A guard rail encloses one end of a model tank car's platform; two rails face each other and leave an opening at each side for the ladders. It must look no thicker than 0.6 mm.

Sizes in mm from the floor's centre, top face:

- Two corner posts have slots 0.6 wide, open at the top, centred on y 15.2 and running across the platform. The slot floors lie at z 10.85.
- The posts' outer faces lie at x ±11.7 there. Outside them the rail turns back along x ±12.25.
- It ends in holes 0.6 across and 1.6 deep in treads beside the floor, at x ±12.25, y 2.6.
- It is fitted from above and brushed by fingers.
- 40,000 a year.

Stainless steel wire of 0.5 mm meets the thickness limit and needs no plating. It leaves 0.05 mm at each side in the slots and holes for glue.

One wire makes the whole rail, with four bends: two at the posts and two where the legs turn down. The legs go 1.5 mm into the 1.6 mm holes, so the rail's height is set by the slot floors and not by the holes.

The bend radius is 0.75 mm at the wire's centre. That leaves 0.5 mm inside, one wire thickness, which a wire former can bend cleanly. A much larger radius would foul the posts. At a post's outer face this bend has moved the wire only 0.03 mm sideways, within the 0.05 mm play; a 1.5 mm radius would move it about 0.35 mm.

The part in CadQuery (millimetres):

```python
"""Platform rail."""

import cadquery as cq

WIRE_D = 0.5
FLOOR_Y = 16.5
STANCHION_FOOT = (2.4, 2.6)
GUARD_X, GUARD_Y, GUARD_Z = 12.25, FLOOR_Y - STANCHION_FOOT[1] / 2, 11.1
GUARD_GAP, GUARD_SUNK, GUARD_BEND = 5.2, 1.5, 0.75
GUARD_PATH = [(GUARD_X, GUARD_GAP / 2, -GUARD_SUNK), (GUARD_X, GUARD_GAP / 2, GUARD_Z), (GUARD_X, GUARD_Y, GUARD_Z)]
GUARD_PATH += [(-x, y, z) for x, y, z in reversed(GUARD_PATH)]

path = cq.Wire.makePolygon(GUARD_PATH).fillet(GUARD_BEND)

result = cq.Workplane("XY", origin=GUARD_PATH[0]).circle(WIRE_D / 2).sweep(path)
```
